Spray liquid reaches each nozzle of a drone through a slanted tube. This part turns the liquid downward and carries the nozzle with its valve.

1. Datum: the point where the tube's axis meets the nozzle's axis. The nozzle's axis is taken as upright here; in flight it leans by about 14°.
2. The tube is 11 mm across and rises at 17° to level, away from the datum. It ends 7.5 mm from the datum and must be held without leaks.
3. The valve screws in from below with an M8 × 1 thread, 12 mm long. Its sealing washer, 12 mm across, needs a flat face 20 mm below the datum.
4. Pressure: 3.5 bar. Valve and nozzle weigh about 16 g. Knocks from crops are likely.
5. Crop chemicals, 0 to 40 °C.
6. The maker's mould tools take level and upright core pins, but no slanted ones.
7. Quantity: 4,800 a year.

At 4,800 a year a moulding pays, and PA6-GF30 is stiff enough to take a thread and knocks. The difficulty is the slanted socket, which no slanted pin may form.

A level pin therefore shapes as much of the socket as it can be drawn out of. A drill then finishes it to 11.1 mm, which leaves 0.05 mm all round for adhesive. The socket is 9.5 mm deep, in a boss 15 mm across. A 5 mm passage leads on to the upright bore.

The body is 13 mm across, so its lower end gives the 12 mm washer a full seat and leaves 2.5 mm round the M8 thread. An upright pin cores the bore, which is then drilled out to 7 mm and tapped, 14 mm deep, for the 12 mm thread.

The top is closed by 3 mm. The part is gated on its free back, away from both sealing places.

The model, in build123d:

```python
"""Nozzle holder."""

from collections import namedtuple
from functools import cache
from math import radians, tan
from build123d import *

Bore = namedtuple("Bore", "at along d depth kind", defaults=["drill"])
X = Vector(1, 0, 0)
Z = Vector(0, 0, 1)
CUT = Mode.SUBTRACT
FINE_DRAFT = 0.5
WALL = 3
BRANCH_D = 11
BRANCH_DIP = 17
HOLDER_SOCKET, HOLDER_D, HOLDER_TOP, HOLDER_L, PASSAGE, BOND = (7.5, 17), 13, 12, 20, 5, 0.1
HOLDER_PINS, HOLDER_STOCK = (6.1, 9.8), 0.2  # the core pins, and what they leave for the drill in the socket
VALVE_THREAD = 12


def slope(angle):
    return tan(radians(angle))


def spot(place, *point):
    return (place * Pos(*point)).position


def way(place, direction=Z):
    return spot(place, direction) - place.position


def disc(d, plane=Plane.XY, bore=0):
    with BuildSketch(plane) as sketch:
        Circle(d / 2)
        if bore:
            Circle(bore / 2, mode=CUT)
    return sketch.sketch


def peg(at, along, d, length, taper=0):
    plane = Plane(origin=at, z_dir=along)
    return Solid.make_cone(d / 2, d / 2 - length * slope(taper), length, plane) if taper else Solid.make_cylinder(d / 2, length, plane)


def rod(at, along, d, length, taper=0, mode=Mode.ADD):
    """Adds a round boss to the piece being built, or cuts a round hole."""
    add(peg(at, along, d, length, taper), mode=mode)


def drill(bores):
    """Cuts holes; a blind one ends in the drill's point."""
    points = [Solid.make_cone(b.d / 2, 0, 0.3 * b.d, Plane(Vector(b.at) + b.along * b.depth, z_dir=b.along)) for b in bores if b.kind == "blind"]
    for cutters in filter(None, ([peg(*bore[:4]) for bore in bores], points)):
        add(cutters, mode=CUT)


def under(places, d, depth, start=0, kind="drill"):
    """Holes bored from each place, against its Z axis."""
    return [Bore(spot(p, 0, 0, -start), -way(p), d, depth, kind) for p in places]


HOLDER_INLET = Rot(0, BRANCH_DIP - 90, 0)
Port = namedtuple("Port", "frame neck bore floor mouth passage tap", defaults=[0])


def port_bores(port, short=0):
    """A socket, and the passage from its floor to the middle of the fitting, or short of it."""
    start = port.mouth + 1
    mouth = [port.frame * Pos(0, 0, start)]
    seat_bore = under(mouth, port.bore, port.tap or start - port.floor, kind="blind tap" if port.tap else "blind")
    return [*under(mouth if port.passage else [], port.passage, start - short, kind="blind"), *seat_bore]


HOLDER_BORES = [Bore((0, 0, -HOLDER_L), Z, 8, VALVE_THREAD + 2, "blind tap"),
                *port_bores(Port(HOLDER_INLET, 0, BRANCH_D + BOND, *HOLDER_SOCKET, PASSAGE), 1)]


def holder_cores():
    """The core pins, each with its way out; the level one forms as much of the slanted socket as it can leave."""
    axis, (floor, mouth) = way(HOLDER_INLET), HOLDER_SOCKET
    with BuildPart() as pin:
        rod((-HOLDER_D / 4, 0, axis.Z * mouth), -X, HOLDER_PINS[1], 90, -FINE_DRAFT)
        extrude(disc(3 * BRANCH_D, Plane(HOLDER_INLET), BRANCH_D - 2 * HOLDER_STOCK), mouth, mode=CUT)
        split(bisect_by=Plane(HOLDER_INLET).offset(floor + HOLDER_STOCK))
    return [(peg((0, 0, HOLDER_TOP - WALL), -Z, HOLDER_PINS[0], 90, -FINE_DRAFT), -Z), (pin.part, -X)]


@cache
def make_nozzle_holder(drilled=True):
    with BuildPart() as part:
        rod((0, 0, HOLDER_TOP), -Z, HOLDER_D, HOLDER_L + HOLDER_TOP)
        for start, d in ((2, BRANCH_D - 1), (HOLDER_SOCKET[0] - 2, BRANCH_D + 4)):
            rod(way(HOLDER_INLET) * start, way(HOLDER_INLET), d, HOLDER_SOCKET[1] - start)
        for pin, _ in holder_cores():
            add(pin, mode=CUT)
        drill(HOLDER_BORES if drilled else [])
    return part.part


result = make_nozzle_holder()
```
